- Holds an inductive end-of-travel switch beside a moving steel part.
- Datum: the mounting face and the switch's axis, which runs parallel to that face, 50 off it.
- The switch has an M12 × 1 body and a lock nut 17 across flats. Its gap to the target must be set to within 1 mm.
- The mounting face offers two M5 threads, in line under the switch's axis and 16 apart.
- Load: a switch of 60 g, and a tug of about 50 N on its cable.
- Open to workshop dust and knocks.
- Ten per vehicle, 120 a year.

A simple angle does it: 28 mm wide, 5 thick, one bend. The foot is 45 mm long with two 5.5 mm holes, at 20 and 36 from the upright's outer face. The nearer screw head clears the bend by almost 6 mm.

The upright is 64 mm high and has an M12 × 1 thread at 50. Threading the bracket itself gives the fine setting: one turn of the switch moves it 1 mm, and the lock nut holds it. So the foot needs no slots. Five millimetres give five turns of thread.

A 50 N tug at 50 mm is 2.5 N m, about 21 MPa at the bend, so S235 is enough. The blank is laser-cut, folded, tapped and painted.

The model, in build123d:

```python
"""Switch bracket."""

from functools import cache
from build123d import *

WALL_X = 845
SWITCH_X = 895
SWITCH_BRACKET_T = 5
SWITCH_SCREWS = (20, 36)
CLEARANCE = {3: 3.4, 4: 4.5, 5: 5.5, 6: 6.6, 8: 9, 10: 11, 12: 13.5, 14: 15.5, 16: 17.5, 20: 22, 24: 26}
X = Vector(1, 0, 0)
Z = Vector(0, 0, 1)


def frame(origin=(0, 0, 0), up=Z, along=None):
    """A place whose z points along `up` and whose x points along `along`."""
    if along is None:
        along = X if abs(up.X) < 0.5 else Z
    return Location(Plane(origin, x_dir=along, z_dir=up))


def rod(diameter, z0, z1, places=((0, 0),), mode=Mode.ADD):
    with Locations(*places), Locations((0, 0, (z0 + z1) / 2)):
        Cylinder(diameter / 2, abs(z1 - z0), mode=mode)


def bore(diameter, z0, z1, places=((0, 0),)):
    rod(diameter, z0, z1, places, Mode.SUBTRACT)


def bent(thickness, radius, *middle_line):
    """The section of a bent strip."""
    with BuildSketch() as section:
        with BuildLine():
            FilletPolyline(*middle_line, radius=radius + thickness / 2)
        trace(line_width=thickness)
    return section.sketch


@cache
def make_switch_bracket():
    t, out = SWITCH_BRACKET_T, SWITCH_X - WALL_X
    with BuildPart() as bracket:
        with BuildSketch(Plane.XZ):
            add(bent(t, t, (t / 2, out + 14), (t / 2, t / 2), (SWITCH_SCREWS[1] + 9, t / 2)))
        extrude(amount=14, both=True)
        bore(CLEARANCE[5], 0, t, [(x, 0) for x in SWITCH_SCREWS])
        bore(12, 0, t, [frame((0, 0, out), X)])  # M12 x 1
    return bracket.part


result = make_switch_bracket()
```
